The first fixed blade row in a turbomolecular pump sits between its two largest rotor rows. It must let at least 1,000 l/s of nitrogen through and turn it toward the next row. Heights are from the row's seat.

- Seat: 212 to 220 mm across. A ring with a 220.1 mm bore surrounds the row and clamps it at 10 mm.
- Rotor hub: 84 mm across, running clearance 1 mm.
- Rotor blades: they end at -1.5 mm below and start again at 11.5 mm above, reach 210 mm across, and turn clockwise from above at 32,500 rpm. Keep 1.5 mm from both rows.
- Assembly: the rotor is already in place, so the row must enter from the sides.
- Inrush: air let in suddenly at full speed must not push the row into the rotor.
- Gas: chlorine and fluorine by-products.
- Quantity: one row in each of 400 pumps a year.

I first checked whether this row could be bent from sheet. A blade 10 mm high at 35° is 10/sin 35° = 17.4 mm wide, but with 20 blades the pitch at the root is only 2π × 46/20 = 14.5 mm. The sheet has no metal for that width, so the row is milled from 6061-T6 and nickel plated against the gas.

It is made as two halves of ten blades, to enter on either side of the rotor. The split runs midway between blades and trims only their corners near the hub.

The blades are 3 mm thick and lean against the rotor's. They join an outer rim, 212 to 219.8 mm across, to a 3 mm wide inner ring with an 86 mm bore. Rim, blades and inner ring are all 10 mm high. The rim therefore fills the space under the clamping ring. The blades are the weak spot: each is a plate 3 mm thick and 60 mm long, and an inrush presses on its flat side, so the 10 mm height adds little stiffness. If the inner ring keeps their ends from tilting, it moves the 1.5 mm to the rotor at 2 × 69,000 × 3³ × (1.5/cos 35°)/60⁴ = 0.53 N/mm², or 5.3 bar; if it does not, at a third of that, 1.8 bar. Blades 1 mm thick would bear a 27th as much, 0.2 bar at best, and could strike the rotor. Air let in from 1 bar stays below both limits of the 3 mm blades; but a sudden load can count double, and 2 bar is over the lower limit, so their movement is still to be tested. So is the flow: the blades cover 20 × 60 × 3/sin 35° = 6,300 and their corner radii 200 of the 28,700 mm² between the rings, against 2,100 for 1 mm blades. At 11.8 l/s per cm², 2,620 l/s of nitrogen reaches the open rest, and 38% of it must pass.

No cutter can mill sharp corners where the blades meet the rings, so these have 2.5 mm radii. A 4 mm cutter can form them, as the blades leave 14.5 × sin 35° - 3 = 5.3 mm between them at the root; two 3 mm radii would not fit there.

The part in CadQuery (millimetres):

```python
"""Inlet stator."""

from math import radians, sin, tan
import cadquery as cq

SHROUD_R = 106
RUN_GAP = 1
RIM_R = 110
SPLIT = 0.3
STATOR_R = RIM_R - 0.1
HUB_R = 42
INLET_H, INLET_N, INLET_ANGLE, INLET_T = 10, 20, 35, 3
INNER_RING = 3
CORNER_R = 2.5  # for a 4 mm cutter


def ring(bore, r, h):
    return cq.Workplane("XY").circle(r).circle(bore).extrude(h)


def blade(root, tip, h, angle, t):
    """One blade along x."""
    run, land = h / tan(radians(angle)) / 2, t / sin(radians(angle)) / 2
    return (
        cq.Workplane("YZ", origin=(root, 0, 0))
        .polyline([(-run - land, 0), (-run + land, 0), (run + land, h), (run - land, h)])
        .close()
        .extrude(tip - root)
    )


root, pitch = HUB_R + RUN_GAP + INNER_RING, 360 / INLET_N
# The blade's square ends stay buried in the two rings.
one = blade(root - 2, SHROUD_R + 1, INLET_H, INLET_ANGLE, INLET_T)

part = ring(root - INNER_RING, root, INLET_H).union(ring(SHROUD_R, STATOR_R, INLET_H))
for i in range(INLET_N // 2):
    part = part.union(one.rotate((0, 0, 0), (0, 0, 1), (i + 0.5) * pitch))

other_half = cq.Workplane("XY").box(3 * RIM_R, 2 * RIM_R, 4 * INLET_H).translate((0, SPLIT / 2 - RIM_R, 0))
# Only where the blades meet the rings are the edges neither straight nor circular.
result = part.cut(other_half).edges("not(%CIRCLE or %LINE)").fillet(CORNER_R)
```
